A small valve with a soft PTFE body is only plugged onto a resist pump's outlet, so this part must tie it to the pump and spread the load of the valve's screws. Measured from the middle of the body's upright back face, 40 mm square, four M3 screws lie on a 32 mm circle at 45°, and the pump's flat top is 75 mm below; there one M4 screw is free, which on the three pumps of a machine lies 8 mm behind the face and 12.9 mm left, 8 mm behind and 12.9 mm right, or 11.9 mm behind and 2.3 mm right, seen from behind. Pressure lifts the valve with 25 N on an axis 11 mm in front of the face, resist may drip on the part, and 120 of one pattern are needed a year.

One bent strip can do both jobs: its upright leg backs the soft body, and its foot stands on the pump. It is laser cut from 2 mm stainless 304, which needs no coating where resist drips.

The leg is 40 mm wide, like the body, so the M3 heads press on steel and not into PTFE, which would creep away under them. It is 95 mm long, from the body's upper edge down to the pump's top.

The foot reaches 17 mm back and has three 4.5 mm holes, one for each place of the free screw, so one pattern fits all three pumps. The nearest holes lie 8 mm behind the face, where a 7 mm screw head just clears the bend. Their edges are only 1.75 mm from the bend, though, and a hole needs about 4 mm, twice the thickness, to stay round as the sheet is bent. So these two are not laser cut with the rest, but drilled to 4.5 mm after bending. The drill comes from below, since the leg, 6 mm from the holes' axes, leaves its chuck no room above. The third hole's edge is 5.6 mm from the bend, so it is laser cut.

The lift bends the foot most at the farthest screw: 25 N × 22.9 mm over a section modulus of 23.7 mm³ is 24 MPa, far below the yield of 304.

The model, in CadQuery:

```python
"""Suck-back plate. It spreads the screws' load over the body, which would creep under their heads, and stands on the pump's head, so that the check valve carries no load.

The valve's frame, in which it is drawn, starts from the middle of the body's front face, 22 mm in front of the back face; y points up and z to the front.
"""

import math
import cadquery as cq

RIGHT = (1, 0, 0)
BACK = (0, 1, 0)
THICK = 2
CLEAR = {3: 3.4, 4: 4.5, 5: 5.5, 6: 6.6}
PUMPS = [(-298, -222, -1, 0), (-298, -60, -1, -40), (344, 85, 1, 180)]
PUMP_H = 64
PUMP_CIRCLE = 76
PUMP_PORT = 20
SUCK_FOOT = 17
CHECK_H = 55
SUCK_D = 40
SUCK_T = 22
SUCK_R = 4
SUCK_CIRCLE = 32


def circle(d, count, start=0):
    turns = [math.radians(start + 360 * k / count) for k in range(count)]
    return [(d / 2 * math.cos(a), d / 2 * math.sin(a)) for a in turns]


def suck_back_place(turn):
    """On its pump."""
    pump = cq.Location((0, PUMP_PORT, PUMP_H + CHECK_H + SUCK_D / 2), (0, 0, 1), turn)
    return pump * cq.Location(cq.Plane((SUCK_T / 2, 0, 0), BACK, RIGHT))


def foot_screw(turn):
    """That screw of the pump's head which holds the foot of the suck-back plate."""
    foot = cq.Vector(*point_of(suck_back_place(turn), (0, 0, -SUCK_T - SUCK_FOOT)))
    screws = [(x, y, PUMP_H) for x, y in circle(PUMP_CIRCLE, 6)]
    return min(screws, key=lambda q: (cq.Vector(*q) - foot).Length)


def foot_holes():
    """One for each pump, in the valve's frame."""
    return [point_of(suck_back_place(turn).inverse, foot_screw(turn)) for *_, turn in PUMPS]


def point_of(place, at):
    return [round(c, 3) for c in (place * cq.Location(at)).toTuple()[0]]


r, low = SUCK_D / 2, -CHECK_H - SUCK_D / 2

# Folded sheet, with an inside radius of its own thickness
plate = (
    cq.Workplane("YZ")
    .polyline([
        (r, -SUCK_T),
        (low, -SUCK_T),
        (low, -SUCK_T - SUCK_FOOT),
        (low + THICK, -SUCK_T - SUCK_FOOT),
        (low + THICK, -SUCK_T - THICK),
        (r, -SUCK_T - THICK),
    ])
    .close()
    .extrude(r, both=True)
    .edges(cq.selectors.NearestToPointSelector((0, low + THICK, -SUCK_T - THICK)))
    .fillet(THICK)
    .edges("|X and <Y and >Z")
    .fillet(2 * THICK)
    .edges("(|Z and >Y) or (|Y and <Z)")
    .fillet(SUCK_R)
)

body_screws = (
    cq.Workplane("XY", origin=(0, 0, -SUCK_T))
    .pushPoints(circle(SUCK_CIRCLE, 4, 45))
    .circle(CLEAR[3] / 2)
    .extrude(-THICK)
)
# The two holes nearest the bend are drilled after bending, from below; laser cut in the flat, they would be drawn out of round
foot_screws = (
    cq.Workplane("XZ", origin=(0, low, 0))
    .pushPoints([(x, z) for x, _, z in foot_holes()])
    .circle(CLEAR[4] / 2)
    .extrude(-THICK)
)

result = plate.cut(body_screws).cut(foot_screws)
```
